Design the cap that tightens a small stuffing box below a water tank. The box is the end of a hollow bolt with an M12 × 1 outside thread, free for 14.75 mm up to its fixing nut. The bolt's head takes a 17 mm spanner.

Distances are from the bolt's open end. A soft packing lies inside between two steel discs, 8.3 mm across. Before tightening, the outer disc stands 1.5 mm proud; when the packing is properly pressed, 1 mm. The cap must drive it that far and hold it.

A 6 mm temperature bulb has to pass through the cap before the packing goes in, and its 1.8 mm capillary stays there for good. The place is damp and warm, at up to 50 °C. There are two per appliance, 2,000 a year.

From first touch to full squeeze is 0.5 mm, half a turn of an M12 × 1 thread, so a plain screwed cap gives fine enough control.

It is turned from 17 mm hexagon bar in 304, tumbled and passivated, and takes the same spanner as the bolt's head. A 6.5 mm hole in the 1.5 mm end wall lets the bulb through and still leaves a 0.9 mm ledge under the disc to push on.

The cap is 14 mm long. A tap can't cut full threads to the bottom of a blind bore, so the first 5 mm above the end wall are relieved to 12.3 mm. That leaves 7.5 mm of thread, all of it engaged. When tight, the cap ends 3.25 mm short of the fixing nut.

The part in FreeCAD (millimetres):

```python
"""Gland cap. z = 0 is its outer end face and its open end points to +Z; when tight, the bolt's open end is at z = 2.5."""

import math

import FreeCAD as App
import Part
from FreeCAD import Vector

GLAND_D = 12
GLAND_AF = 17
GLAND_BORE = 6.5
CAP_L, CAP_WALL, RELIEF_D, RELIEF_L = 14, 1.5, 12.3, 5  # thread relief, 0.3 wider than the thread


def hexagon(across, height):
    """Hexagon on z = 0 with its corners chamfered at both ends."""
    r = across / 2 / math.cos(math.pi / 6)
    points = [
        Vector(r * math.cos(i * math.pi / 3), r * math.sin(i * math.pi / 3), 0)
        for i in range(6)
    ]
    outline = Part.makePolygon(points + points[:1])
    prism = Part.Face(outline).extrude(Vector(0, 0, height))
    blank = Part.makeCylinder(across * 0.6, height)
    rims = [e for e in blank.Edges if isinstance(e.Curve, Part.Circle)]
    return blank.makeChamfer(across * 0.1 + 0.1, rims).common(prism)


# Drives the outer follower into the stuffing box; the tap's lead runs out in the relief
relief = Part.makeCylinder(RELIEF_D / 2, RELIEF_L, Vector(0, 0, CAP_WALL))

bore = Part.makeCylinder(GLAND_BORE / 2, CAP_L)
socket = Part.makeCylinder(GLAND_D / 2, CAP_L - CAP_WALL, Vector(0, 0, CAP_WALL))

result = hexagon(GLAND_AF, CAP_L).cut(bore).cut(socket).cut(relief).removeSplitter()
Part.show(result)
```
